The lower half of a desk's two sides would be free to splay and twist without a tie between them. This part is that tie, at the back of the knee space.

The sides' inner faces are 776 mm apart. Taking heights from the floor and depths from the sides' front edge, each side carries two connector bolts at heights 175.5 and 303.5 and an 8 x 30 mm dowel at 239.5, all at depth 367.5. The bolts lock into 15 mm cams, 24 mm from the joint.

A shelf lies above with its underside at 325; its rear edge may settle on this part with up to 50 N. The sides end at depth 380. Keep at least 120 mm clear above the floor for feet. It is seen from the front. We build 10,000 desks a year, with one in each.

What matters is a stiff joint at each end, so the board stands on edge and is 170 mm high. That leaves room for two bolts 128 mm apart, a long lever against the sides turning. It spans heights 154.5 to 324.5, clear of the feet and 0.5 mm under the shelf.

If the shelf settles on it, 50 N spread along 776 mm bends it by about 0.02 mm (E = 3,000 MPa), so it is a firm stop.

It is sawn from 15 mm MDF and painted. That thickness takes the 12 mm deep cam bores with 3 mm left. The bores face forward, where a screwdriver reaches them; the price is that the lower ones show. A dowel midway between the bolts locates each end and takes the shear.

CAD program (CadQuery, mm):

```python
"""Back rail. x runs across the desk, y up and z to the front.

The origin is the middle of the bored front face: midway between the sides,
239.5 above the floor and 360 behind the sides' front edge.
"""

from math import radians, tan
import cadquery as cq

BOARD = 15
OPENING = 776  # between the sides
RAIL_H = 170
CAM_D = 15
CAM_SET = 24
CAM_DEEP = 12
BOLT_BORE = 8
DOWEL_D = 8
DOWEL_IN_EDGE = 21
DRILL_POINT = 118
RAIL_CAMS = (-64, 64)  # either side of a dowel

end = OPENING / 2

rail = (
    cq.Workplane("XY")
    .rect(OPENING, RAIL_H)
    .extrude(-BOARD)
    .faces(">Z")
    .workplane(origin=(0, 0, 0))
    .pushPoints([(x, y) for x in (CAM_SET - end, end - CAM_SET) for y in RAIL_CAMS])
    .hole(CAM_D, CAM_DEEP)
)

# The bolt bores run from the edge into the cams
bolts = (
    cq.Workplane("YZ", origin=(end - CAM_SET, 0, -BOARD / 2))
    .pushPoints([(y, 0) for y in RAIL_CAMS])
    .circle(BOLT_BORE / 2)
    .extrude(CAM_SET)
)

# The dowel hole ends in the drill's point
bottom = end - DOWEL_IN_EDGE
point = DOWEL_D / 2 / tan(radians(DRILL_POINT / 2))
dowel = (
    cq.Workplane("XY", origin=(0, 0, -BOARD / 2))
    .polyline([(end, 0), (end, DOWEL_D / 2), (bottom, DOWEL_D / 2), (bottom - point, 0)])
    .close()
    .revolve(360, (0, 0), (1, 0))
)

for bores in (bolts, dowel):
    rail = rail.cut(bores).cut(bores.mirror("YZ"))

result = rail
```
